- Four of these carry a mower's floating cover; each lets it shift any way and brings it back. 200,000 a year.
- Datum: the centre of the ball-shaped head on the post below, z up.
- Post: head 10.5 mm across, cut flat 1.5 mm below its centre, on a 7.6 mm neck; a collar begins at z -8.
- Cover: a sleeve of about 16.3 mm bore, mouth at z 20, closed by a cross of ribs at z 29. A 5.2 mm nose with a screw hole reaches 2.5 mm below the ribs and takes a 9 mm washer.
- Travel: 6 mm sideways and 8 mm lengthwise each way, at some 2 N/mm.
- The cover is pressed on by hand and pulled off for service, but each pillar must hold 38 N when the mower is lifted by it.
- Outdoors, wet, for years.

Spring, swivel and snap are all wanted in one piece, which points to rubber. EPDM of 70 Shore A stands weather and is pressed in a simple mould.

The pillar is a tube, 16 mm outside with an 11 mm bore. Held in the sleeve 20 mm above the ball, it bends and shears at an estimated 2 N/mm, to be tested.

At the foot the bore closes to 8 mm round the neck. This lip sits square behind the head's flat underside and overlaps it by 1 mm. Below, it flares to 11 mm, so the head spreads it easily going in. I expect about 55 N to press it on and at least 70 N to pull it off, against the 38 N needed; both are to be tested. The foot ends 2 mm above the collar.

The top is 3 mm thick, and the nose leaves 2.5 mm under the washer. The screw therefore tightens on the nose, with the rubber squeezed by 0.5 mm.

The model, in CadQuery:

```python
"""Shell pillar. Of 70 Shore A, it bends any way, some 2 N a mm, and snaps over the post's mushroom-shaped head, whose ball has its centre at z = 0; the pillar's top is drawn unsqueezed, half a millimetre into the washer."""

import cadquery as cq

NECK = 7.6
BALL = 10.5
BALL_Z = 11
BALL_FLAT, BALL_EDGE = 1.5, 0.5  # the head's underside lies so far below the ball's centre, and its edge's radius
PILLAR_D, PILLAR_BORE, PILLAR_TOP, PILLAR_NOSE = 16, 11, 40, (5.2, 2.5)


def post_head():
    """A mushroom, with its ball's centre at z = 0: the dome spreads the pillar's lip, and the flat underside holds behind it when the mower is lifted by its shell."""
    return (
        cq.Workplane("XY")
        .sphere(BALL / 2)
        .workplane(offset=-BALL_FLAT)
        .split(keepTop=True)
        .faces("<Z")
        .edges()
        .fillet(BALL_EDGE)
    )


r, hollow_r, throat, top = PILLAR_D / 2, PILLAR_BORE / 2, NECK / 2 + 0.2, PILLAR_TOP - BALL_Z
pillar = (
    cq.Workplane("XZ")
    .polyline([
        (throat + 1.5, -6),
        (r - 1, -6),
        (r + 0.3, -3),
        (r, top),
        (PILLAR_NOSE[0] / 2, top),
        (PILLAR_NOSE[0] / 2, top - 3),
        (hollow_r, top - 3),
        (hollow_r + 0.2, 6.5),
        (throat, 4.5),
        (throat, -4),
    ])
    .close()
    .revolve(360, (0, 0, 0), (0, 1, 0))
    .cut(post_head())
)

result = pillar
```
